Background: the link pivots of a lifting arm turn on plain 35 mm pins, which slide into bored holes in two 10 mm side plates. Something must close each hole and keep the pin from wandering out.

Requirements:
1. The pin ends 0.2 mm inside the plate's outer face. It weighs 1.3 kg and pushes outward only by drifting.
2. Each plate has four M8 threads right through it, on a 54 mm circle round the pin.
3. At one pivot the plate's edge is a 48 mm radius round the pin; nothing may stand over it.
4. One cap in each machine also carries a hose clip, by a single M5 screw on the pin's axis. The clip's foot lies flat on the cap.
5. Must come off for bearing service. 360 a year, all alike.

With almost no load, the cap's thickness comes from its screws. An M8 socket head is 8 mm high. Sinking it fully and leaving 4 mm of steel beneath gives 12 mm. The face is then flat, which the clip's foot needs.

The counterbores are 14 mm wide on the 54 mm circle, so they reach out to a 34 mm radius. An outside diameter of 80 mm leaves a 6 mm rim and stays 8 mm inside the plate's rounded edge.

Round and flat, it is turned from S235 bar, then drilled and counterbored on the mill and zinc-plated. Every cap gets the central M5 thread, though one in six uses it. A single version is simpler to stock than two.

The part in build123d (millimetres):

```python
"""Pivot cap."""

import math
from build123d import *

def sin(degrees):
    return math.sin(math.radians(degrees))


def cos(degrees):
    return math.cos(math.radians(degrees))


def ring(across, count, start=0):
    """Places evenly spaced on a circle."""
    return [(across / 2 * cos(start + k * 360 / count), across / 2 * sin(start + k * 360 / count)) for k in range(count)]


EDGE = 0.8
CLEAR = {5: 5.5, 6: 6.6, 8: 9, 10: 11, 12: 13.5, 16: 18}
CAP_D = 80
CAP_T = 12
CAP_SUNK, CAP_RECESS = 8, 14
CAP_SCREWS = ring(54, 4)
SINK = (Align.CENTER, Align.CENTER, Align.MAX)


def holes(places, d, plane=Plane.XY):
    """Holes right through; a tapped one has its thread's diameter."""
    with Locations(plane), Locations(*places):
        Cylinder(d / 2, 2000, mode=Mode.SUBTRACT)


def blind_holes(places, d, depth, plane):
    with Locations(plane), Locations(*places):
        Cylinder(d / 2, depth, align=SINK, mode=Mode.SUBTRACT)


def contour(steps, way=1, edge=EDGE):
    """(radius, z) along stepped diameters with every standing corner chamfered; way is 1 outside and -1 in a bore."""
    points, z = [], 0
    for k, (d, long) in enumerate(steps):
        for end, other in ((0, k - 1), (1, k + 1)):
            stands = min(edge, way * (d - steps[other][0]) / 2) if 0 <= other < len(steps) else edge
            corner = [(d / 2 - way * stands, z + end * long), (d / 2, z + end * long + (1 - 2 * end) * edge)]
            points += corner[::1 - 2 * end] if stands > 0 else [(d / 2, z + end * long)]
        z += long
    return list(dict.fromkeys((round(r, 6), round(z, 6)) for r, z in points))


def length(steps):
    return sum(long for _, long in steps)


def half_section(outside, inside=None, edge=EDGE):
    """What a turned piece is revolved from."""
    back = contour(inside, -1, edge) if inside else [(0, 0), (0, length(outside))]
    with BuildSketch(Plane.XZ) as half:
        Polygon(*contour(outside, 1, edge), *back[::-1], align=None)
    return half.sketch


def end_cap(across, screws):
    """Its screws lie sunk in it."""
    with BuildPart() as cap:
        revolve(half_section([(across, CAP_T)]), Axis.Z)
        holes(screws, CLEAR[8])
        blind_holes(screws, CAP_RECESS, CAP_SUNK, Plane.XY.offset(CAP_T))
    return cap.part


with BuildPart() as cap:
    add(end_cap(CAP_D, CAP_SCREWS))
    holes([(0, 0)], 5)  # takes a conduit clip

result = cap.part
```
